The main brush of a robot vacuum needs a core that carries its bristles and rubber blades. It spins at 1,100 rpm with 0.07 N m, and up to 0.2 when a rug grabs it.

Fixed neighbours, measured from the core's axis and middle: a plug is glued into each end, 8 mm deep, and tapers from 13.34 mm in diameter at its flange to 13.18 at its tip; the plugs' flanges are 146 mm apart. There are 32 bristle tufts, 2.5 mm thick, each stapled into a hole 2.6 mm deep; their tips reach radius 21. There are four rubber blades, 70 mm long, 1.5 thick and 12.7 high, whose tips should reach about 20.6. Each has three tabs, 5 mm wide with barbs, at its middle and 24 mm to either side; they have to catch behind the wall. The barbs begin 1.7 mm below the blade's foot on the middle tab, and 2.9 mm below it on the outer two.

The brush should run smoothly, without all bristles striking at once. 100,000 a year.

The tabs need a wall to catch behind, so the core is a tube: 21 mm outside, 146 long, in ABS. Two long steel cores form the bore. It narrows from 13.4 mm at the ends, where the plugs fit, to 12 in the middle, so both cores can be drawn.

Two blades lie end to end on each of two opposite sides, in slots 1.6 mm wide whose floor is at radius 7.9; with 12.7 mm of blade that gives 20.6. Windows in the floor let the tabs through. The slots lean by 6.4°, so a blade meets the floor gradually.

The tufts stand between them in two V-shaped rows of 16, 9 mm apart and spread over 41° of the turn. They strike in pairs, one pair after another. Their holes point across the tool's opening direction, so they are drilled after moulding. At the ends the drill's tip leaves 0.5 mm of wall.

The model, in CadQuery:

```python
"""Roller core."""

import math

import cadquery as cq

DRAFT = 0.6  # of the slots and windows, in degrees; the bore has 0.55
SIDES = (-1, 1)  # left, right
CORE_R, CORE_HALF, CORE_BORE, BLADE_SEAT, BLADE_T, BLADE_SKEW = 10.5, 73, 13.4, 7.9, 1.5, 6.4
BLADE_TABS = [(-24, 2.9), (0, 1.7), (24, 2.9)]
TAB_W = 5
TUFT_DEPTH = 2.6
BLADE_L = 70
TUFT_D = 2.5
TUFT_PITCH = 9
TUFT_TWIST = 22
TUFTS = 16
SLOT_H = 5


def turned(*profile):
    """A solid of revolution about the upright axis, from points (radius, z)."""
    return cq.Workplane("XZ").polyline(profile).close().revolve(360, (0, 0, 0), (0, 1, 0))


def turn(axis, angle):
    return cq.Location((0, 0, 0), axis, angle)


def tuft_seats():
    """Two rows in a V, as places along the core's z."""
    along = [(k - (TUFTS - 1) / 2) * TUFT_PITCH for k in range(TUFTS)]
    return [
        turn((0, 0, 1), row + TUFT_TWIST * (2 * abs(z) / along[-1] - 1))
        * cq.Location((CORE_R, 0, z))
        * turn((0, 1, 0), 90)
        for row in (0, 180)
        for z in along
    ]


def blade_seats():
    return [
        turn((0, 0, 1), row)
        * cq.Location((0, BLADE_SEAT, way * CORE_HALF / 2))
        * turn((0, 1, 0), 90 + way * BLADE_SKEW)
        for row in (0, 180)
        for way in SIDES
    ]


def core_moulding():
    """A tube with a slot for each blade, and windows for its tabs."""
    thickness = BLADE_T + 0.1
    widening = 2 * SLOT_H * math.tan(math.radians(DRAFT))
    # the slot is drawn at its wide, outer end
    slot = (
        cq.Workplane("XZ", origin=(0, SLOT_H, 0))
        .rect(BLADE_L + 0.4 + widening, thickness + widening)
        .extrude(SLOT_H, taper=DRAFT)
    )
    windows = (
        cq.Workplane("XZ")
        .pushPoints([(x, 0) for x, _ in BLADE_TABS])
        .rect(TAB_W + 0.2, thickness)
        .extrude(4.5, taper=DRAFT)
    )
    seat = slot.union(windows).val()

    # the bore is the room of the two long cores, which meet in the middle
    core = turned(
        (CORE_BORE / 2 - 0.7, 0),
        (CORE_BORE / 2, CORE_HALF),
        (CORE_R, CORE_HALF),
        (CORE_R, -CORE_HALF),
        (CORE_BORE / 2, -CORE_HALF),
    )
    for place in blade_seats():
        core = core.cut(cq.Workplane(obj=seat.moved(place)))
    return core


hole = turned((0, 1), (TUFT_D / 2, 1), (TUFT_D / 2, -TUFT_DEPTH), (0, -TUFT_DEPTH - 0.3 * TUFT_D)).val()
holes = cq.Compound.makeCompound([hole.moved(seat) for seat in tuft_seats()])

result = core_moulding().cut(holes)
```
